Wires from two folding arms enter a drone's body through an upright slot in a plastic wall, and slide a few millimetres each time an arm is folded. We need something in that slot that guides them and keeps them off its edges. The slot is 6.4 mm wide at its floor, each side leans out by 3°, and it is open at the top, 24 mm up. From 15.6 mm up it widens to about 12 mm for a stop on the upper arm, which sweeps across it as that arm folds and comes down to 16.1 mm above the floor; the guide must stay below that. Up to eleven wires cross it in one upright row, 1 mm to one side of the slot's middle: six of 1.2 mm and five of 0.8 mm, with centres from 1.4 to 15.8 mm above the floor. They come with the arms, which are lowered onto the body from above, and are soldered inside it only afterwards, so they must be laid in from above, not threaded one by one. Outdoor use, 5 to 40 °C; 100,000 a year.

The wires are laid in from above, so the guide needs a slit that they can enter from above rather than holes. That makes it a flat shape, which a steel-rule die cuts from 1 mm rubber sheet with no mould to pay for. Rubber is also kinder to insulation than the slot's moulded edge.

The outline follows the slot: 6.4 mm wide at the foot, 16 mm high, with sides that lean 3°, so it drops in from above and seats on three sides, where it is bonded. The slit lies 1 mm off the middle, in line with the wires. At 2 mm it leaves a 1.2 mm wire 0.4 mm on each side, so the wires slide freely, and no two 1.2 mm wires can pass each other. Two 0.8 mm wires take only 1.6 mm and can lie side by side, but the rubber still keeps them off the slot's sides. It stops 1.1 mm above the foot, and that strip joins the two halves and carries the lowest wire. A slit open to the top would not guard the top wire: its centre comes in only 0.2 mm below the upper edge and its top stands 0.4 mm above it, so it could ride up out of the slit and rub on the slot's bare edge or be caught by the arm's stop. A taller grommet is no way out, since the stop passes only 0.1 mm above this one. So the 2 mm slit ends 15 mm above the foot, and a plain knife cut runs from there to the upper edge. The wires are pressed down through the cut, and the rubber closes over them. That holds the top wire's centre at 14.4 mm or lower, 1.4 mm below where it comes in, and there is room for it: stacked, the eleven wires take 11.2 mm of the slit's 13.9 mm. The program draws the cut 0.05 mm wide, to keep the outline in one piece; in the die it is a single blade.

CAD program (build123d, mm):

```python
"""Cable grommet, drawn flat: x runs across the slot from its middle, y upward, z through the sheet. The slot's floor is at y = -GROMMET_HEIGHT / 2."""

from math import radians, tan
from build123d import *

DRAFT, SHUT_OFF = 0.7, 3  # on walls, and on the sides of notches where steel shuts on steel
HINGE_Y = -28
WIRE_SLOT_WIDTH = 6.4
WIRE_Y = -27
GROMMET_T = 1
GROMMET_HEIGHT = 16
GROMMET_SLIT = 2
GROMMET_SLIT_TOP, GROMMET_CUT = 15, 0.05  # the slit's end above the foot; width at which the knife cut over it is drawn, a single blade in the die


def inset(points, by):
    """The outline with each side moved inward by its own distance, or all by one."""
    count, corners = len(points), [Vector(*p[:2]) for p in points]
    by = by if isinstance(by, list) else [by] * count
    turn = 1 if sum(corners[k - 1].cross(corners[k]).Z for k in range(count)) > 0 else -1
    ways = [(corners[(k + 1) % count] - corners[k]).normalized() for k in range(count)]
    moved = []
    for k, point in enumerate(points):
        bend = turn * ways[k - 1].cross(ways[k]).Z
        corner = corners[k] + (ways[k] * by[k - 1] - ways[k - 1] * by[k]) / bend
        radius = point[2] if len(point) > 2 else 0
        moved.append((corner.X, corner.Y, radius and max(radius - by[k] * (1 if bend > 0 else -1), 0.1)))
    return moved


def leaned(points, height, lean):
    """The outline that its sides reach after leaning inward over a height."""
    return inset(points, [abs(height) * tan(radians(a)) for a in (lean if isinstance(lean, list) else [lean] * len(points))])


def outline(points, plane=Plane.XY):
    with BuildSketch(plane) as sketch:
        with BuildLine():
            FilletPolyline([p[:2] for p in points], radius=[p[2] if len(p) > 2 else 0 for p in points], close=True)
        make_face()
    return sketch.sketch


def pad(points, z0, z1, lean=DRAFT, mode=Mode.ADD, plane=Plane.XY):
    """An outline at z0, drawn to z1; its sides lean inward on the way."""
    far, way = leaned(points, z1 - z0, lean), plane.z_dir * (1 if z1 > z0 else -1)
    if lean == 0:
        return extrude(outline(points, plane.offset(z0)), abs(z1 - z0), way, mode=mode)
    if any(p[2] for p in far):
        return loft([outline(points, plane.offset(z0)), outline(far, plane.offset(z1))], ruled=True, mode=mode)
    a, b = [[plane.from_local_coords((p[0], p[1], z)) for p in ring] for ring, z in ((points, z0), (far, z1))]
    facets = [a, b, *[(a[k - 1], a[k], b[k], b[k - 1]) for k in range(len(a))]]
    block = Solid(Shell([Face(Wire.make_polygon(facet)) for facet in facets]))
    return add(block, mode=mode)


def grommet_outline():
    foot, slit, half = WIRE_SLOT_WIDTH / 2, WIRE_Y - HINGE_Y, GROMMET_HEIGHT / 2
    head, a, b = foot + GROMMET_HEIGHT * tan(radians(SHUT_OFF)), slit - GROMMET_SLIT / 2, slit + GROMMET_SLIT / 2
    top, c, d = GROMMET_SLIT_TOP - half, slit - GROMMET_CUT / 2, slit + GROMMET_CUT / 2
    return [(-foot, -half), (foot, -half), (head, half), (d, half), (d, top), (b, top), (b, 1.1 - half), (a, 1.1 - half), (a, top), (c, top), (c, half), (-head, half)]


with BuildPart() as grommet:
    pad(grommet_outline(), 0, GROMMET_T, 0)

result = grommet.part
```
